Job: close the end of the little finger on an air-driven training glove, between the cloth along its back and the pocket that holds the finger.

From the rear edge, along the cloth:
- At 0 it is butted to a strip 23 mm wide, under a rigid foot that covers the first 3.5 mm.
- From 3.5 to 16.5 mm it bends down by 40 degrees at rest.
- A rigid cap, with a foot 18 mm wide, is bonded on top and ends at 25.5 mm. The bellows pushes it forward with up to 14 N, which this cloth shares with the pocket's side seams. To open the finger, the bellows pulls it back with up to 7 N.
- The pocket is 16 mm deep inside, with a wall of 1 mm and a half-round floor 23 mm wide outside.
- A bar tack can be sewn under the pocket.

The finger must be able to stretch the cloth. 20,000 a year.

I let the back itself run round the fingertip, so the cap's pull reaches the finger through unbroken cloth and not through a seam at the very tip. The cap's push eases the cloth off the tip, and reaches the finger through the pocket. It is 2 mm super-stretch neoprene, die-cut as one flat blank a little over 60 mm long.

The strip keeps its 23 mm under the cap and 0.5 mm beyond its foot, then begins its roll. The inner radius is 8.4 mm: twice that is the pocket's 16 mm plus its wall, with the cloth slightly bedded in. The roll turns almost 180 degrees. For the first half the strip stays at full width. In the second half it narrows from 23 to 10 mm along an elliptical curve, as it would otherwise stand off the half-round floor in two ears. An end of 8 x 10 mm lies flat under the pocket, and takes the bar tack.

The model, in CadQuery:

```python
"""Little tip strip."""

import math
import cadquery as cq

PITCH, EASY, CURLED = 20, 10, 40
BELLOWS = {"Easy": (EASY, EASY), "Curled": (EASY, CURLED), "Short": (CURLED,)}  # the bend in degrees of each length of a bellows, from neck to neck
ANCHOR_L = 7
BEDDED = 0.2
CLOTH_T = 2
FINGER_W = 23
POCKET_T, POCKET_SLIT, TIP_TAB, TIP_LAP, TIP_LAP_W = 1, 0.5, 6, 8, 10
HEM_SHORT = 2.5
SIZES = {"long": [("base", 70, 29, "Easy", 19), ("middle", 90, 75, "Curled", 19), ("end", 60, 108, "Easy", 19)],
         "little": [("base", 70, 15, "Easy", 16), ("middle", 90, 50, "Short", 16), ("end", 60, 70, "Short", 16)],
         "thumb": [("base", 50, 29, "Easy", 22), ("end", 50, 68, "Easy", 19)]}
WEB_L = {"long": 21, "little": 16, "thumb": 8}  # from the base joint to the first pocket
HALF_FOOT, SPAN = ANCHOR_L / 2, PITCH - ANCHOR_L  # the cloth lies flat under each anchor and bends between them


def bent(radius, angle):
    """The step along cloth that bends away from its top face."""
    return cq.Location((0, 0, -radius), (0, 1, 0), angle) * cq.Location((0, 0, radius))


def course(bends):
    """Cloth under lengths of folds, as stretches of (length, bend)."""
    return [stretch for angle in bends for stretch in ((HALF_FOOT, 0), (SPAN, angle), (HALF_FOOT, 0))]


def along(stretches, distance):
    """The place on the cloth's top face at a distance from its start; it runs on flat past both ends."""
    at = cq.Location((min(distance, 0), 0, 0))
    for length, angle in stretches:
        run, distance = min(max(distance, 0), length), distance - length
        at = at * (bent(length / math.radians(angle), angle * run / length) if angle else cq.Location((run, 0, 0)))
    return at * cq.Location((max(distance, 0), 0, 0))


def spot(at, x=0, y=0, z=0):
    return (at * cq.Location((x, y, z))).toTuple()[0]


def bends_of(size):
    return [angle for *_, kind, _ in SIZES[size] for angle in BELLOWS[kind]]


def under(size, far):
    """The point on the underside of a digit's back, so far from its root."""
    return cq.Vector(spot(along(course(bends_of(size)), far), z=-CLOTH_T))


def slope(a, b):
    return math.degrees(math.atan2(a.z - b.z, b.x - a.x))


def stations(size):
    """Each joint along the cloth, and the place past the tip cap where the back turns round the fingertip."""
    return [*(joint[2] for joint in SIZES[size]), PITCH * len(bends_of(size)) + TIP_TAB]


def pocket_span(size, k):
    """Where a pocket begins and ends along the back."""
    marks = stations(size)
    return marks[k] + (POCKET_SLIT if k else WEB_L[size]), marks[k + 1] - POCKET_SLIT


def seam_span(size, k):
    first, last = pocket_span(size, k)
    return first + HEM_SHORT, last - HEM_SHORT * (k < len(SIZES[size]) - 1)


def pocket_place(size, k):
    """The start of a pocket's hems, on their top face, with x along them, and their slope. They lie straight, bedded in the slight arch of the back."""
    first, last = seam_span(size, k)
    a, b = under(size, first), under(size, last)
    at = cq.Location(a, cq.Vector(0, 1, 0), slope(a, b))
    arch = spot(at.inverse * cq.Location(under(size, (first + last) / 2)))[2]
    return at * cq.Location((0, 0, arch / 2)), slope(a, b)


def in_pocket(size, k, far):
    """x and z of a point under the back, seen from a pocket."""
    return spot(pocket_place(size, k)[0].inverse * cq.Location(under(size, far)))[::2]


def fingertip(size):
    """The roll of the back round the fingertip, down to the last pocket's floor: its inner radius and its angle."""
    k = len(SIZES[size]) - 1
    z = in_pocket(size, k, stations(size)[-1])[1]
    lean = math.radians(sum(bends_of(size)) - pocket_place(size, k)[1])
    radius = (z + SIZES[size][k][4] + POCKET_T - BEDDED) / (1 + math.cos(lean))
    return radius, 180 - math.degrees(lean)


def tip_width(share):
    """From the front of the fingertip on, the back narrows with the pocket's half round, to its lap."""
    return math.hypot(FINGER_W * math.cos(share * math.pi / 2), TIP_LAP_W * math.sin(share * math.pi / 2))


size = "little"

radius, turn = fingertip(size)
roll = (radius + CLOTH_T) * math.radians(turn - 90)
stretches = [*course(bends_of(size)[-1:]), (TIP_TAB, 0), (roll, turn - 90)]
start = along(stretches, PITCH + TIP_TAB)


def edge(far, z=0):
    """x and z of a point on the strip's side, so far along it."""
    return spot(along(stretches, far), z=z)[::2]


# the full-width strip, from the last bellows to the front of the fingertip
fold, flat, tip = HALF_FOOT, HALF_FOOT + SPAN, PITCH + TIP_TAB
top = (
    cq.Workplane("XZ")
    .moveTo(0, 0)
    .lineTo(*edge(fold))
    .threePointArc(edge((fold + flat) / 2), edge(flat))
    .lineTo(*edge(tip))
    .threePointArc(edge(tip + roll / 2), edge(tip + roll))
    .lineTo(*edge(tip + roll, -CLOTH_T))
    .threePointArc(edge(tip + roll / 2, -CLOTH_T), edge(tip, -CLOTH_T))
    .lineTo(*edge(flat, -CLOTH_T))
    .threePointArc(edge((fold + flat) / 2, -CLOTH_T), edge(fold, -CLOTH_T))
    .lineTo(0, -CLOTH_T)
    .close()
    .extrude(FINGER_W / 2, both=True)
)

# the narrowing roll under the fingertip
sections = []
for k in range(10):
    at = start * bent(radius + CLOTH_T, turn - 90 + 10 * k)
    section = cq.Workplane("YZ").center(0, -CLOTH_T / 2).rect(tip_width(k / 9), CLOTH_T)
    sections.append(section.val().moved(at))
narrowing = cq.Workplane(obj=cq.Solid.makeLoft(sections))

# the lap
lap = (
    cq.Workplane(cq.Plane(at))
    .center(TIP_LAP / 2, 0)
    .rect(TIP_LAP, TIP_LAP_W)
    .extrude(-CLOTH_T)
)

result = narrowing.union(lap).union(top)
```
